Six powder hoppers stand up through one large opening in the machine's top. Finish that opening: cover the cut edge, keep wiped-up water and spilt salt from running in, and carry the clear cover between the hoppers.

All heights are from the top sheet's upper face, and sizes are centred on the opening. The sheet is 1.2 mm thick, and its opening is 377 × 181 mm with 4 mm corner radii. The hoppers together fill 370 × 173.2 mm; each is raised off its latch, slid 7 mm toward the middle and then lifted straight out. Their lids' flat tops are 4 mm up. The clear cover is a flat plate 52 × 181 mm, with two ribs under it, 14 mm deep and up to 174.4 mm long, that go down between the hoppers. It lies across the middle, from one long side to the other, and must pass just over the lids. Hands, wet cloths and hoppers knock against the piece. 500 a year.

The frame has to be smooth, closed at the corners and free of sharp edges, so it is a single ABS moulding. At 500 a year the mould weighs on the price, but a frame of strips would have four joints for salt to sit in.

The inside is 371 × 175 mm, which leaves 0.5 to 0.9 mm round the hoppers and at least 0.5 mm at each end of the cover's ribs. The rim stands 4.5 mm up: the cover lies on it 0.5 mm over the lids, and water on the top stays outside. Its outer edge is rounded to 1.5 mm for wiping. The rim's inner edge and the lip's upper edge are rounded to 0.5 mm: hands and cloths touch them too, and left square they would miss the need for no sharp edges. Between its two rounded edges the rim keeps a flat 0.6 mm wide, on which the cover lies.

A lip 1.4 mm thick covers the sheet to 381 × 185 mm and gives a face for a bead of silicone. Below it a skirt 6 mm deep goes through the opening with 0.3 mm of play a side, centres the frame and hides the cut edge. All walls have draft, so the mould opens straight.

The part in build123d (millimetres):

```python
"""Hopper frame."""

from build123d import *

FIELD, FRAME_W, FRAME_H, FRAME_LIP, FRAME_SKIRT = (371, 175), 3, 4.5, (5, 1.4), 6


def drafted(*levels, at=(0, 0), mode=Mode.ADD):
    """A rounded box with draft, through levels of (height, length, width, corner radius)."""
    sections = []
    for z, length, width, r in levels:
        with BuildSketch(Plane((*at, z))) as section:
            RectangleRounded(length, width, r) if r else Rectangle(length, width)
        sections.append(section.sketch)
    loft(sections, ruled=True, mode=mode)


def frame_level(z, out):
    return (z, FIELD[0] + 2 * out, FIELD[1] + 2 * out, 1 + out)


with BuildPart() as frame:
    drafted(frame_level(0, FRAME_W), frame_level(FRAME_H, FRAME_W - 0.3))
    fillet(frame.edges().group_by(Axis.Z)[-1], 1.5)
    drafted(frame_level(0, FRAME_LIP[0]), frame_level(FRAME_LIP[1], FRAME_LIP[0] - 0.1))
    # Skirt in the top's opening
    drafted(frame_level(-FRAME_SKIRT, FRAME_W - 0.5), frame_level(0, FRAME_W - 0.3))
    drafted(frame_level(-FRAME_SKIRT, 0), frame_level(FRAME_H, 0.2), mode=Mode.SUBTRACT)
    # The lip's upper edge and the rim's inner edge, which hands and cloths touch
    lip, rim = frame.faces().filter_by(Plane.XY).sort_by(Axis.Z)[-2:]
    fillet(lip.outer_wire().edges() + rim.inner_wires()[0].edges(), 0.5)

result = frame.part
```
